Operators run a lab machine from a tablet docked on its sloping front. Design the holder, 120 a year. Datum on the hood's flat face: x from the middle, y up the face, z outwards.

- M3 screws come from inside the hood at x = ±72, y = 40 and 140. Leads emerge from a 22 mm hole at x = 0, y = 30.
- Tablet: 165 x 255 x 7.5 mm, corners R8. Screen 152 mm wide, starting 5.5 mm above the lower edge. USB-C socket in the middle of that edge.
- Tablet slides in from above and must find its plug without aiming. Plug grip 12 x 6.5 x 24 mm, shell 6.5 mm long. The plug is glued into the holder with a tablet docked on it.
- A status light shows below the tablet: round-ended bar 103 x 3.5 x 3 mm, lit by a strip 109 x 8 x 2 mm behind it.
- 10 N finger taps at the tablet's top edge.
- 5 V only; wiped with ethanol.

Docking blind onto a small plug sets the shape. The slot is 165.8 mm wide and 8.2 mm deep at the top, then closes between y = 96 and 81 to a finished 165.4 and 7.7 mm, leaving 0.2 mm at each side edge and 0.2 mm in depth when the plug enters. That is too tight to print: powder-printed PA12 strays by about 0.3%, and by 0.3 mm at least, so a foot drawn to that size could come out 0.5 mm too narrow and 0.3 mm too shallow, and the tablet would jam. The foot below y = 81 is therefore drawn 164.9 mm wide and 7.4 mm deep, and dressed after printing until a gauge of 165.4 x 7.7 mm slides in from above down to the ledge. As much comes off one side as off the other, and the depth comes off the lips, not the back, so that the tablet stays in line with the plug's channel. The slot is masked from paint.

Undercut lips, a plug channel and pockets from both faces suit PA12 powder printing, which needs no supports. With only 5 V inside, a flame-retardant grade isn't needed. The part is painted.

The body is 172 x 158 x 18 mm. The tablet stands on a ledge at y = 63, so 95 mm is held and 160 mm stands free. A 10 N tap at the top loads the lower lip with 10 × 160/95 = 17 N; that lip is 3.3 mm thick once dressed. The 156 mm window clears the screen's sides, but its sill hides the lowest 1 mm.

A 120 mm wide room below the ledge takes plug and light strip. The plug's channel, 12.5 x 7 mm, and the light bar's slot, 103.5 x 4 mm, leave 0.5 mm of play, because they can print 0.3 mm tighter than drawn; with only 0.2 mm, plug and bar might not go in. Glue fills the gap round both. Behind the tablet, a pocket leaves a 3 mm wall.

The part in CadQuery (millimetres):

```python
"""Cradle."""

import cadquery as cq


def grid(xs, ys):
    return [(x, y) for x in xs for y in ys]


def both(size, about=0):
    return about - size, about + size


INSERT_L = {3: 4, 4: 8}
WALL = 3
CRADLE_W = 172
CRADLE_H = 158
CRADLE_T = 18
CRADLE_BEVEL = 15
CRADLE_BACK, CRADLE_SLOT, CRADLE_LEDGE = 7, 8.2, 63
CRADLE_WINDOW_W, CRADLE_SILL = 156, 69.5
CRADLE_PLAY, DOCK_PLAY, DOCK_RAMP = 0.4, 0.2, (81, 96)  # the slot closes in at its foot and leads the tablet onto its plug
DOCK_STOCK = (0.5, 0.3)  # in width and depth: the foot is printed so much tighter, then dressed to a gauge
CRADLE_ROOM = (120, 19, 56)  # width, from, to
CRADLE_SCREWS = grid(both(72), (40, 140))
BAR_L, BAR_W, BAR_Y = 103, 3.5, 28.5
TABLET_W = 165
TABLET_T = 7.5
USB_GRIP = (12, 24, 6.5)
GLUE_PLAY = 0.5  # round the plug and the light bar


def insert_holes(points, m):
    return cq.Workplane("XY").pushPoints(points).circle((m + 1) / 2).extrude(INSERT_L[m] + 2)


def block(x, y, z):
    """A box between two values on each axis."""
    size = [v[1] - v[0] for v in (x, y, z)]
    return cq.Workplane("XY", origin=(x[0], y[0], z[0])).box(*size, centered=False)


def pocket(z, centre, length, width, radius, depth):
    """A pocket with round corners, sunk from the height z."""
    return (
        cq.Workplane("XY", origin=(*centre, z))
        .rect(length, width)
        .extrude(-depth)
        .edges("|Z")
        .fillet(radius)
    )


def span(ends):
    """Middle and length of a pair of ends."""
    return (ends[0] + ends[1]) / 2, ends[1] - ends[0]


def tablet_slot():
    """The room that the tablet takes in the cradle."""
    heights = (CRADLE_LEDGE, *DOCK_RAMP, CRADLE_H + 1)
    fronts = [CRADLE_BACK + TABLET_T + DOCK_PLAY - DOCK_STOCK[1]] * 2 + [CRADLE_BACK + CRADLE_SLOT] * 2
    sides = [TABLET_W / 2 + DOCK_PLAY - DOCK_STOCK[0] / 2] * 2 + [TABLET_W / 2 + CRADLE_PLAY] * 2
    side_view = (
        cq.Workplane("YZ")
        .polyline([(heights[0], CRADLE_BACK), (heights[-1], CRADLE_BACK), *[*zip(heights, fronts)][::-1]])
        .close()
        .extrude(CRADLE_W / 2, both=True)
    )
    front_view = (
        cq.Workplane("XY")
        .polyline([*zip(sides, heights), *[(-x, y) for x, y in zip(sides, heights)][::-1]])
        .close()
        .extrude(CRADLE_T)
    )
    return side_view.intersect(front_view)


middle, length = span(CRADLE_ROOM[1:])  # for the lamp strip and the USB plug

cradle = (
    cq.Workplane("YZ")
    .polyline([(0, 0), (CRADLE_BEVEL, CRADLE_T), (CRADLE_H, CRADLE_T), (CRADLE_H, 0)])
    .close()
    .extrude(CRADLE_W / 2, both=True)
    .edges("not <Z")
    .fillet(1.2)
    .cut(tablet_slot())
    .cut(pocket(CRADLE_T, (0, CRADLE_SILL + CRADLE_H / 2), CRADLE_WINDOW_W, CRADLE_H, 3, CRADLE_T - CRADLE_BACK - 1))
    .cut(pocket(CRADLE_T - WALL, (0, middle), CRADLE_ROOM[0], length, 3, CRADLE_T))
    .cut(pocket(CRADLE_BACK - WALL, (0, 110), CRADLE_ROOM[0], 80, 3, CRADLE_BACK))
    .cut(
        block(
            both((USB_GRIP[0] + GLUE_PLAY) / 2),
            (middle, CRADLE_LEDGE + 1),
            both((USB_GRIP[2] + GLUE_PLAY) / 2, CRADLE_BACK + TABLET_T / 2),
        )
    )
    .cut(
        cq.Workplane("XY", origin=(0, BAR_Y, CRADLE_T))
        .slot2D(BAR_L + GLUE_PLAY, BAR_W + GLUE_PLAY)
        .extrude(-WALL)
    )
    .cut(insert_holes(CRADLE_SCREWS, 3))
)

result = cradle
```
